- Job: spreads the light of a small LED ring into a glowing mark on the side of a patrol robot's head.
- Datum: the lamp's axis, on the head's flat side.
- LED ring: 30 mm outside diameter, 3 mm high, fixed to the head on the axis. It must not be touched.
- Surround: a painted cover whose 4 mm thick face lies 4 to 8 mm off the head. Its opening is a disc of 33.2 mm radius joined to a tapering tail: 22.2 mm radius on the axis, 7.2 mm radius at 78 mm behind it.
- Behind that face the cover is hollow to at least 8 mm beyond the opening. The part is put in from this side and must not come out to the front.
- Rain and sun; no load.
- Yearly need: 40, two for each robot.

The light has to pass and scatter, so this is printed in tinted resin. A print also gives the stepped back without a mould, which 40 a year would not repay. Bare, it does not bear the sun for long: printed resin yellows and turns brittle. So its front and edge get a clear UV-blocking lacquer before the lens is glued in. The flange is masked meanwhile, so that the glue grips the resin and not the lacquer.

The body follows the opening with 0.2 mm of play and is 5 mm deep, so it stands 1 mm proud of the cover and reads as a separate lit shape. A flange 2 mm wider and 1.2 mm thick catches behind the cover's face and takes the glue.

Over the lamp there is a round recess 52 mm wide and 4 mm deep. It leaves 3.8 mm of air above the LEDs, so single points blur, and 2.2 mm of resin in front.

Two fine V cuts, 1 mm deep, draw a ring on the disc. The outer one runs along the disc's edge and across the root of the tail. The inner one, at 27.5 mm radius, lies just outside the recess and does not thin the window.

CAD program (FreeCAD, mm):

```python
"""Ear lens.

The origin is on the lamp's axis, 4 mm off the head, at the back of the cover's face; z points away from the head and x forward.
Finish: clear UV-blocking lacquer on the front and edge before gluing; the flange stays bare for the glue.
"""

import math
import FreeCAD as App
import Part
from FreeCAD import Vector


def turned(profile):
    """Revolves points (radius, place along the axis) about z."""
    points = [Vector(r, 0, z) for r, z in profile]
    face = Part.Face(Part.makePolygon(points + points[:1]))
    return face.revolve(Vector(0, 0, 0), Vector(0, 0, 1), 360)


def ear_light(more=0):
    """A disc with a tail."""
    disc, big, small, apart = 33 + more, 22 + more, 7 + more, -78
    # the tail's sides are tangents of a circle at the origin and a smaller one at x = apart
    c = (big - small) / apart
    s = math.sqrt(1 - c * c)
    along = math.sqrt(disc**2 - big**2)  # from the tangent point to the disc's edge
    x, y = big * c - along * s, big * s + along * c
    a, b = Vector(x, y, 0), Vector(apart + small * c, small * s, 0)
    d, e = Vector(apart + small * c, -small * s, 0), Vector(x, -y, 0)
    return Part.Face(Part.Wire([
        Part.LineSegment(a, b).toShape(),
        Part.Arc(b, Vector(apart - small, 0, 0), d).toShape(),
        Part.LineSegment(d, e).toShape(),
        Part.Arc(e, Vector(disc, 0, 0), a).toShape(),
    ]))


def make_ear_lens():
    lens = ear_light().extrude(Vector(0, 0, 5))
    lens = lens.fuse(ear_light(2).extrude(Vector(0, 0, -1.2))).removeSplitter()
    lens = lens.cut(Part.makeCylinder(52 / 2, 4, Vector(0, 0, -1.2)))
    for r in (27.5, 33):  # the ring round the disc
        lens = lens.cut(turned([(r - 0.8, 5), (r, 4), (r + 0.8, 5)]))
    return lens.removeSplitter()


result = make_ear_lens()
Part.show(result)
```
